Yearly need: 100. The part is the upper edge of a sealed box on a pond buoy, on which the gasket and lid lie.

All sizes count from the middle of the box.
- Below: aluminium walls, 208 by 236 mm outside.
- Above: a foam gasket, 3 mm thick when free, which seals best at 2 mm, and a flat lid of 238 by 266 mm.
- The lid has twelve M4 screws: at x = ±111.5 with y = -100, 0 and 100, and at y = ±125.5 with x = -76, 0 and 76.
- The electronics come ready built on a plate of 190 by 214 mm, which is lowered in from above.

The seal must reach IP66 again after each opening, however hard the owner turns the screws.

The owner's hex key is the risk: foam that is crushed once doesn't seal again. So the lid has to land on metal. Each screw gets a pressed-in threaded standoff that rises 2 mm above the rim and sets the gasket's gap. The rim has twelve 7.1 mm holes for them.

They lie 7.5 mm outside the walls, so no screw opens into the dry space. The standoffs are pressed in while the rim is still flat and free.

The window is 192 by 220 mm. That passes the electronics plate with 1 mm at each side and 3 at each end, and leaves a band 23 mm wide for the gasket.

I cut the rim by laser from 2 mm 5052, to the lid's outline with 8 mm corners. It welds to the walls all round and is powder coated with them.

The model, in CadQuery:

```python
"""Box rim."""

import cadquery as cq

BOX_W = 208
BOX_L = 236
RIM_T = 2
FLANGE, RIM_IN, FLANGE_R = 15, 8, 8
LID_STOP = 7.1
SCREW_X, SCREW_Y = (BOX_W + FLANGE) / 2, (BOX_L + FLANGE) / 2
LID_SCREWS = [(s * SCREW_X, k * 100) for s in (-1, 1) for k in (-1, 0, 1)] + [(k * 76, s * SCREW_Y) for s in (-1, 1) for k in (-1, 0, 1)]

window = (
    cq.Workplane("XY")
    .rect(BOX_W - 2 * RIM_IN, BOX_L - 2 * RIM_IN)
    .extrude(RIM_T)
    .edges("|Z")
    .fillet(4)
)

result = (
    cq.Workplane("XY")
    .rect(BOX_W + 2 * FLANGE, BOX_L + 2 * FLANGE)
    .extrude(RIM_T)
    .edges("|Z")
    .fillet(FLANGE_R)
    .cut(window)
    .cut(cq.Workplane("XY").pushPoints(LID_SCREWS).circle(LID_STOP / 2).extrude(RIM_T))
)
```
